- Hang a drone's petrol generator set from rubber mounts, so that its vibration stays out of the body above.
- Datum: the middle of the engine's top pad.
- The engine has four M6 threads in that pad, 32 mm to each side and 26 mm fore and aft.
- Four two-part rubber mounts, 25 mm across, stand 62 mm to each side, 50 mm forward and 40 mm aft. Each has a 16 mm spigot, 4 mm long, that must fill its hole; rubber bears on both faces.
- Mass carried: about 7 kg. A 3 g landing makes that 200 N, or some 50 N a mount.
- Surroundings: warm, oily and shaken without pause.
- One per aircraft, 100 a year.

All eight fixings lie in one plane, so a flat plate does the job, and 100 a year suit a laser without any tool. The mount's 4 mm spigot sets the thickness; I use 6061.

The outline is a cross with four arms, each leading from an engine screw to its mount. The longest lever is about 38 mm, at the forward mounts. There 50 N make 1.9 N m, and the arm's neck is about 23 mm wide, with a section modulus of 61 mm³. That gives roughly 30 N/mm², low enough for a part that vibrates all its life.

Outer corners and the inner ones between the arms have a 10 mm radius, so that no sharp notch starts a crack. A 40 x 44 mm window takes out the middle, where little load passes. Engine holes are 6.6 mm, mount holes 16 mm.

The model, in build123d:

```python
"""Engine cradle. Its underside lies on z = 0, with the middle of the engine's pad at (0, 38); forward is -y."""

from build123d import *

CLEAR = {3: 3.4, 4: 4.5, 5: 5.5, 6: 6.6}
ENGINE_AT = (0, 38, 540)
CRADLE_T = 4
ENGINE_HOLES = [(x, y) for x in (-32, 32) for y in (-26, 26)]
DAMPERS = [(x, y) for x in (-62, 62) for y in (-12, 78)]
DAMPER_HOLE = 16


def outline(points, radii=0):
    """A closed outline as a face; radii rounds every corner, or each by its own radius."""
    radii = radii if isinstance(radii, (list, tuple)) else [radii] * len(points)
    face = Face(Wire.make_polygon([Vector(*p) for p in points]))
    for point, radius in zip(points, radii):
        if radius:
            face = face.fillet_2d(radius, [face.vertices().sort_by_distance(Vector(*point))[0]])
    return face if face.normal_at().Z > 0 else -face


def both(points):
    """An outline that is symmetric about its second axis, from its right half."""
    return points + [(-u, v) for u, v in reversed(points)]


def holes(points, d):
    with Locations(*points):
        Circle(d / 2, mode=Mode.SUBTRACT)


(x, y0), (_, y1), mid = DAMPERS[2], DAMPERS[3], ENGINE_AT[1]
half = [(x + 8, y0 - 22), (x + 20, y0 + 6), (44, mid - 22), (44, mid + 22), (x + 20, y1 - 6), (x + 8, y1 + 22), (26, mid + 37)]
with BuildPart() as cradle:
    with BuildSketch():
        add(outline(both([(26, mid - 37)] + half), 10))
        with Locations((0, mid)):
            RectangleRounded(40, 44, 8, mode=Mode.SUBTRACT)
        holes(DAMPERS, DAMPER_HOLE)
        holes([(u, mid + v) for u, v in ENGINE_HOLES], CLEAR[6])
    extrude(amount=CRADLE_T)

result = cradle.part
```
